A crosshead is needed between a gripper's piston rod and the 6 m6 cross pin that works both jaws; it passes on 563 N of push and 508 N of pull. With the pin's axis as datum, the rod ends 10 mm below it with a 7.45 mm spigot 1.1 mm long, and an M5 screw stands 6.3 mm out of the rod's end. The jaws leave 10.7 mm between them, rollers start 4.95 mm either side of the middle, the floor comes to 11.5 mm below the pin when shut, and the jaws' bosses to 7.2 mm above it when open; 1,500 are needed a year.

The piece is small and loaded back and forth at the pin, so I mill it from 42CrMo4 that is bought quenched and tempered, and ream the eye. The eye is too narrow for an induction coil, and its walls too thin to keep the heat out of the M5 thread; it needs no harder skin, as 563 N presses it with less than 20 MPa, even with the M5 hole opening into it. The eye is 6.04 mm, so the pin slides in by hand.

It is 9.5 mm thick, which clears each jaw by 0.6 mm and each roller by 0.2 mm. Above the pin it is 5.5 mm tall, with its top corners cut by 2 mm, and clears the bosses by 1.7 mm. At 12 mm wide it keeps 3 mm of steel on each side of the eye; 508 N over 57 mm² makes 9 MPa.

The foot has a 7.5 mm socket, 1.3 mm deep, that centres on the rod's spigot, so the rod's shoulder seats first. The M5 screw engages over 5 mm and ends 0.7 mm short of the eye.

The model, in FreeCAD:

```python
"""Driver. About the cam pin, which runs along y."""

import FreeCAD as App
import Part
from FreeCAD import Vector

M5 = 5
LEAD = 0.4  # lead-in chamfers
CAM_PIN_D = 6
PIN_PLAY = 0.04  # the dowels are m6, so their holes carry the play
DRIVER_W, DRIVER_T, DRIVER_BELOW, DRIVER_ABOVE, DRIVER_CORNER = 12, 9.5, 10, 5.5, 2
DRIVER_SEAT_D, DRIVER_SEAT_L = 7.5, 1.3


def lead_in(d, size=LEAD):
    """The chamfer at the mouth of a hole that runs from z = 0 upward."""
    return Part.makeCone(d / 2 + size, d / 2 - size, 2 * size)


def driver_outline(y):
    w = DRIVER_W / 2
    points = [
        Vector(-w, y, -DRIVER_BELOW),
        Vector(w, y, -DRIVER_BELOW),
        Vector(w, y, DRIVER_ABOVE - DRIVER_CORNER),
        Vector(w - DRIVER_CORNER, y, DRIVER_ABOVE),
        Vector(-w + DRIVER_CORNER, y, DRIVER_ABOVE),
        Vector(-w, y, DRIVER_ABOVE - DRIVER_CORNER),
    ]
    return Part.Face(Part.makePolygon(points + points[:1]))


driver = driver_outline(-DRIVER_T / 2).extrude(Vector(0, DRIVER_T, 0))

bottom = Vector(0, 0, -DRIVER_BELOW)
driver = driver.cut(Part.makeCylinder(M5 / 2, DRIVER_BELOW, bottom))
driver = driver.cut(Part.makeCylinder(DRIVER_SEAT_D / 2, DRIVER_SEAT_L, bottom))

driver = driver.cut(
    Part.makeCylinder((CAM_PIN_D + PIN_PLAY) / 2, DRIVER_T, Vector(0, -DRIVER_T / 2, 0), Vector(0, 1, 0))
)
for side in (-1, 1):
    mouth = lead_in(CAM_PIN_D + PIN_PLAY)
    mouth.Placement = App.Placement(
        Vector(0, side * DRIVER_T / 2, 0), App.Rotation(Vector(0, 0, 1), Vector(0, -side, 0))
    )
    driver = driver.cut(mouth)

result = driver.removeSplitter()
Part.show(result)
```
